A hydraulic damper pushes on the head of a prosthetic knee through this pivot with up to 8 kN. The damper's eye is 12 mm wide with an 8 mm bore in a lined bush, and sits centrally in a 12.4 mm fork; the two lugs are 36.6 mm wide over all and also bored 8 mm. The eye swings through more than 100° as the knee bends. Nothing may stand more than 22 mm from the mid-plane, and a workshop must be able to take the pivot out from one side with hand tools. Sweat and splashes reach it; 4,000 a year are wanted.

With 8 kN in double shear, each section carries 4 kN. At 7.97 mm diameter that is 80 MPa, and the bush sees 83 MPa over its 8 × 12 mm. Bending asks more: if the 12.1 mm lugs bear evenly, each 4 kN has a lever of 9.25 mm, which makes 37 N m and about 740 MPa. Annealed 420 yields at about 350 MPa and would bend; hardened to 50 HRC, it yields at about 1,300 MPa. An 8 mm pin is therefore enough, but only if it is hardened.

Stainless 420 stands up to splashes, and the pin is turned, hardened to 50 HRC and then ground where the bush runs on it. The 0.03 mm of play lets it slide in by hand.

A 12 mm head, 2 mm thick, stops it on one lug. A 6 mm groove beyond the other takes a standard clip, so the pin comes out once the clip is off. The grip is 36.7 mm, 0.1 more than the lugs. A narrow undercut below the head gives the grinding wheel room, and lies far from the loaded sections. The head ends 20.3 mm from the mid-plane and the tip 20.8.

The part in build123d (millimetres):

```python
"""Upper pin. Z runs along it from the underside of its head, which lies 18.3 mm from the mid-plane."""

from build123d import *

HEAD_W = 36.6
PIN_D = 8
PIN_PLAY = 0.03
PIN_HEAD_D = 12
PIN_HEAD_H = 2


def turned(profile, mode=Mode.ADD, at=Plane.XY):
    """Revolves (diameter, z) points about Z; a third number is the radius of the arc that leads to the point."""
    with BuildSketch(Plane(at.origin, at.x_dir, -at.y_dir)) as half:
        with BuildLine():
            points = [(0, profile[0][1]), *profile, (0, profile[-1][1]), (0, profile[0][1])]
            for a, b in zip(points, points[1:]):
                ends = (a[0] / 2, a[1]), (b[0] / 2, b[1])
                if len(b) > 2:
                    RadiusArc(*ends, b[2])
                elif ends[0] != ends[1]:
                    Line(*ends)
        make_face()
    revolve(half.sketch, Axis(at.origin, at.z_dir), mode=mode)


def groove(d, root, z0, z1):
    return [(d, z0), (root, z0), (root, z1), (d, z1)]


UPPER_GRIP = HEAD_W + 0.1


def pin_outside(grip, d=PIN_D - PIN_PLAY):
    """Headed, with a groove for a DIN 6799 clip."""
    return [(PIN_HEAD_D - 1.2, -PIN_HEAD_H), (PIN_HEAD_D, 0.6 - PIN_HEAD_H), (PIN_HEAD_D, 0), *groove(d, PIN_D - 0.6, 0, 1)[1:], *groove(d, 6, grip, grip + 0.75),
            (d, grip + 2.4 - (d - 7) / 2), (7, grip + 2.4)]


grip = UPPER_GRIP

with BuildPart() as pin:
    turned(pin_outside(grip))

result = pin.part
```
